A worm gearmotor steers each front wheel of a robotic mower. Design the small gear on its shaft.

It drives an aluminium gear of 35 teeth, module 1.5 and 20 degrees, which turns 186 degrees from stop to stop. The encoder on the motor's shaft reads a single turn, and the wheel's angle must never be ambiguous. The wheel should get as much torque as that allows. The plate that sets the centre distance will be cut to suit.

Measured down from the underside of the motor's plate:
- the motor's shaft is 8 mm, with a flat that leaves 7 mm, and ends at 13;
- the mating teeth lie from 8 to 16.

Peak torque on this shaft is 2.7 N m, in both directions. The room is closed but may be damp. The part must come off for a motor change. 3,000 a year.

The encoder settles the number of teeth. The shaft turns 186 x 35 / z degrees, which is 362 with 18 teeth and 343 with 19. So 19 is the smallest that stays within one turn, and more teeth would only give torque away. It is also above 17, so the teeth are not undercut.

The pitch circle is 28.5 mm, and the tooth force at the peak is 2.7 / 0.01425 = 190 N. On an 8 mm face the root sees about 190 / (8 x 1.5 x 0.31) = 51 MPa. Stainless 303 bears that, does not rust and turns easily. The blank is turned, then hobbed on its bore so that the teeth run true.

A hub of 20 mm rises 7.5 mm from the teeth toward the motor and ends half a millimetre below the plate. An M5 set screw in it bears on the shaft's flat; the 6 mm wall gives it thread. Loosening it frees the pinion. The teeth are thinned slightly for backlash.

The model, in CadQuery:

```python
"""Steering pinion."""

import math
import cadquery as cq

MODULE = 1.5
PINION_TEETH = 19
GEAR_W = 8
BACKLASH = 0.15
PINION_HUB = (20, 7.5)
PINION_SCREW_Z = 3.5
WORM_SHAFT = 8


def polar(radius, degrees):
    return radius * math.cos(math.radians(degrees)), radius * math.sin(math.radians(degrees))


def gear_outline(teeth, z):
    """Involute teeth of 20 degrees, each thinned for backlash; a tooth points along X."""
    pitch = MODULE * teeth / 2
    base, tip, root = pitch * math.cos(math.radians(20)), pitch + MODULE, pitch - 1.25 * MODULE
    involute = lambda r: math.tan(a := math.acos(min(base / r, 1))) - a
    half = lambda r: math.degrees(math.pi / 2 / teeth - BACKLASH / 2 / pitch + involute(pitch) - involute(r))
    at = lambda r, way, k: polar(r, k * 360 / teeth + way * half(r))
    start = max(base, root + 0.3)
    outline = cq.Workplane("XY", origin=(0, 0, z)).moveTo(*at(root, -1, 0))
    for k in range(teeth):
        if k:
            outline = outline.lineTo(*at(root, -1, k))
        outline = (
            outline.lineTo(*at(start, -1, k))
            .threePointArc(at(pitch, -1, k), at(tip, -1, k))
            .lineTo(*at(tip, 1, k))
            .threePointArc(at(pitch, 1, k), at(start, 1, k))
            .lineTo(*at(root, 1, k))
        )
    return outline.close()


def make_steering_pinion():
    """Origin between its teeth and its hub, whose set screw bears on the flat of the motor's shaft."""
    hub = cq.Workplane("XY").circle(PINION_HUB[0] / 2).extrude(PINION_HUB[1])
    screw = cq.Workplane("YZ", origin=(0, 0, PINION_SCREW_Z)).circle(5 / 2).extrude(PINION_HUB[0])
    return (
        gear_outline(PINION_TEETH, 0)
        .extrude(-GEAR_W)
        .union(hub)
        .faces(">Z")
        .workplane(origin=(0, 0, 0))
        .hole(WORM_SHAFT + 0.02)
        .cut(screw)
    )


result = make_steering_pinion()
```
